- Seals the cover of a robot's upper arm against wiping with alcohol and water jets (IP65).
- Datum: the shoulder axis, x across and z toward the elbow, in mm. The flat rim's outer edge is a smooth closed curve: radius 72 about (0, 0); then (54, 53), (38, 75), (22, 102), (10, 131), (5.5, 155), (10, 176), (24, 197); radius 55.5 about (0, 250); then (-50, 279), (-68, 258), (-83, 232), (-92, 203), (-93, 170), (-86, 127), (-78.5, 84), (-73, 45).
- The rim is 6 wide. Lugs 16 across join it at two M4 screws, at (-74, 200) and (-2, 182).
- Round each screw a steel ring, 6.6 across and 1 thick, is bonded to the rim. The cover stops on it; at the shoulder, supports inside the arm hold the cover at the same height.
- The cover is thin and must not be forced out of shape. At the seam its wall is 3.5 wide, and starts 0.3 inside the rim's outer edge.
- 300 a year.

A thin cover with few screws can't press a hard gasket evenly over so long a seam. I take closed-cell silicone sponge, 1.5 mm thick. The cover stops 1 mm above the rim, so the sponge is squeezed by a third and pushes back with only about 0.05 MPa, some 0.18 N per millimetre of seam under the cover's 3.5 mm wall.

The outer edge follows the rim 0.2 inside it, which leaves the sponge room to bulge without standing proud. The inner edge lies 6 in from the rim's edge, so the strip covers nearly the whole rim. Only the outer 3.5 mm or so, under the cover's wall, is squeezed and seals; the rest makes the strip easier to handle.

At the two screws the strip widens into lugs of 6 mm radius. Their 6.6 holes fit over the bonded rings, which locate the gasket while the cover goes on, and 2.7 mm of sponge remains round each hole.

It is laser cut from sheet in one piece: no joint to leak, and no cutting die to pay for.

CAD program (CadQuery, mm):

```python
"""Arm gasket, drawn flat: y here is the brief's z, and the side on the arm's rim lies at z = 0."""

import math
import cadquery as cq

UPPER_ARM = 250
SHOULDER_R = 72
ELBOW_R = 55.5
ARM_BELLY = [(54, 53), (38, 75), (22, 102), (10, 131), (5.5, 155), (10, 176), (24, 197)]
ARM_BACK = [(-50, 279), (-68, 258), (-83, 232), (-92, 203), (-93, 170), (-86, 127), (-78.5, 84), (-73, 45)]


def polar(r, angle):
    return r * math.cos(math.radians(angle)), r * math.sin(math.radians(angle))


def arm_outline(inset=0):
    """The upper arm seen along the shoulder axis, as points (x, z)."""
    shoulder = [polar(SHOULDER_R, a) for a in range(170, 381, 15)]
    elbow = [(x, z + UPPER_ARM) for x, z in (polar(ELBOW_R, a) for a in range(-35, 116, 25))]
    points = shoulder[7:] + ARM_BELLY + elbow + ARM_BACK + shoulder[:7]
    line = cq.Edge.makeSpline([cq.Vector(*p) for p in points], periodic=True)
    spots = [(line.positionAt(k / 56), line.tangentAt(k / 56)) for k in range(56)]
    return [(p.x - t.y * inset, p.y + t.x * inset) for p, t in spots]


GASKET = 1.5
GASKET_INSET = 0.2  # its bulge then lies flush with the paint
GASKET_STOP = {3: 5.5, 4: 6.6}  # the rings that set the squeeze
ARM_WALL = 6
ARM_REAR_SCREWS = [(-74, 200), (-2, 182)]


def rear_lug(x, z, side, r):
    """What ties one of the cover's two rear screws to its wall."""
    reach = 24
    # the flanks touch a circle of radius r at the screw and one of r + 1 in the wall
    nx = -side / reach
    nz = math.sqrt(1 - nx**2)
    far = x + side * reach + (r + 1) * nx
    return (
        cq.Workplane("XY")
        .moveTo(far, z + (r + 1) * nz)
        .lineTo(x + r * nx, z + r * nz)
        .threePointArc((x - side * r, z), (x + r * nx, z - r * nz))
        .lineTo(far, z - (r + 1) * nz)
        .close()
        .extrude(GASKET)
    )


def smooth_plate(points):
    return cq.Workplane("XY").spline(points, periodic=True, makeWire=True).extrude(GASKET)


# the lugs stay standing in the opening
opening = smooth_plate(arm_outline(ARM_WALL))
for (x, z), side in zip(ARM_REAR_SCREWS, (-1, 1)):
    opening = opening.cut(rear_lug(x, z, side, 6))

screw_holes = cq.Workplane("XY").pushPoints(ARM_REAR_SCREWS).circle(GASKET_STOP[4] / 2).extrude(GASKET)

result = smooth_plate(arm_outline(GASKET_INSET)).cut(opening).cut(screw_holes)
```
